Keeps dust and fine swarf out of a ball guide, and its grease in.

- It straddles a ground steel rail 29 mm wide. Datum: rail centreline and the plane of the ball raceways; the rail's top is at z 3.
- Each side of the rail has a raceway for 3 mm balls, centred at y ±15, z 0. Along its bottom runs a grease groove 1 mm wide with a round floor, which reaches 1.7 mm from that centre.
- It is held between a plastic cover and a steel plate that stand 0.85 mm apart.
- All this sits in a pocket 44 mm wide with its roof at z 5.3; the fixed body's top is at z -4. Two 4 mm bosses on the cover, at y ±19.7, z 1.3, carry the screws and keep that distance.
- The rail slides through at up to 500 mm/s, both ways. Drag must stay small, since the air cylinder has little force to spare.
- -10 to 60 °C, greased.
- 6,000 a year.

Low drag in both directions calls for a thin, symmetrical lip. The wiper is a 0.85 mm nitrile sheet whose inner edge tapers from both faces to a tip 0.3 mm wide. The tip presses on the rail's top and sides by only 0.05 mm. In the raceways it just fills the 3 mm round, because pressure on their flanks would only add drag.

That round alone would miss the grease grooves: in each raceway a gap 0.9 mm wide and 0.2 mm deep would stay open to fine swarf. So the tip has a round-ended nib in each raceway, 1 mm wide and reaching 1.7 mm from the raceway's centre, which fills the groove.

Nitrile stands the grease and the temperature range. Compression moulding suits a flat piece this thin, with the mould parted at the edge of the lip.

The sheet is as thick as the 0.85 mm gap, so cover and plate trap it without glue and without a squeeze. The wiper is 43 mm wide, 0.5 mm short of the pocket on each side, so the pocket's walls can't push it toward the rail. Two slots, 4 mm wide and open at the sides, fit round the bosses and locate it.

A thicker sheet would miss the low drag, since squeezed rubber spreads toward the rail. Above the rail the strip is 1.4 mm high, and in a 1 mm sheet it would grow by 1.4 × (1 / 0.85 - 1) = 0.25 mm. The roof leaves it only 0.1 mm, so up to 0.15 mm would go into the lip, which would then press by up to 0.2 mm instead of 0.05 mm.

CAD program (CadQuery, mm):

```python
"""Wiper."""

import math

import cadquery as cq

RAIL_W = 29
RAIL_TOP = 3
BALL_D = 3
ROW_Y = 15
RACE_RELIEF_W, RACE_RELIEF = 1, 1.7  # grease groove in each raceway, from the ball's centre
POCKET_TOP = 5.3
COVER_SCREW_Y, COVER_SCREW_Z = 19.7, 1.3
COVER_R = 1.5
COVER_GAP = 0.1
COVER_TOP = POCKET_TOP - COVER_GAP
COVER_BOTTOM = -3
BOSS_D = 4
WIPER_T, WIPER_W = 0.85, 43  # as thick as the gap between cover and plate, so that no squeeze pushes the lip onto the rail
LIP_T, LIP_H, WIPE = 0.3, 0.8, 0.05  # a tapered lip, which presses lightly on the rail's top and sides
SIDES = (-1, 1)


def straddle(plane, width, bottom, top, corner, notch_w, notch_top, tooth_d):
    """An outline that straddles the rail, with a tooth in each raceway."""
    side, notch = width / 2, notch_w / 2
    tip = ROW_Y - tooth_d / 2
    tooth_z = math.sqrt((tooth_d / 2) ** 2 - (ROW_Y - notch) ** 2)  # where the tooth meets the notch's wall
    return (
        plane.moveTo(-side, bottom)
        .lineTo(-side, top - corner)
        .tangentArcPoint((corner, corner))
        .lineTo(side - corner, top)
        .tangentArcPoint((corner, -corner))
        .lineTo(side, bottom)
        .lineTo(notch, bottom)
        .lineTo(notch, -tooth_z)
        .threePointArc((tip, 0), (notch, tooth_z))
        .lineTo(notch, notch_top)
        .lineTo(-notch, notch_top)
        .lineTo(-notch, tooth_z)
        .threePointArc((-tip, 0), (-notch, -tooth_z))
        .lineTo(-notch, bottom)
        .close()
    )


def wiper_section(x, gap):
    """The wiper's outline where it stands gap off the rail. The lip's tip only fills the raceways' round; nibs fill their grease grooves."""
    plane = cq.Workplane("YZ", origin=(x, 0, 0))
    return straddle(plane, WIPER_W, COVER_BOTTOM, COVER_TOP, COVER_R, RAIL_W + 2 * gap, RAIL_TOP + gap, BALL_D - 2 * (gap + WIPE)).val()


flank = (WIPER_T - LIP_T) / 2
sections = [
    wiper_section(x, gap)
    for x, gap in ((0, LIP_H), (flank, -WIPE), (flank + LIP_T, -WIPE), (WIPER_T, LIP_H))
]
wiper = cq.Workplane(obj=cq.Solid.makeLoft(sections, True))

# Nibs on the lip's tip, which fill the grease grooves
nibs = (
    cq.Workplane("YZ", origin=(flank, 0, 0))
    .pushPoints([(s * ROW_Y, 0) for s in SIDES])
    .slot2D(2 * RACE_RELIEF, RACE_RELIEF_W)
    .extrude(LIP_T)
)
bosses = (
    cq.Workplane("YZ")
    .pushPoints([(s * (COVER_SCREW_Y + BOSS_D / 2), COVER_SCREW_Z) for s in SIDES])
    .slot2D(2 * BOSS_D, BOSS_D)
    .extrude(WIPER_T)
)

result = wiper.union(nibs).cut(bosses)
```
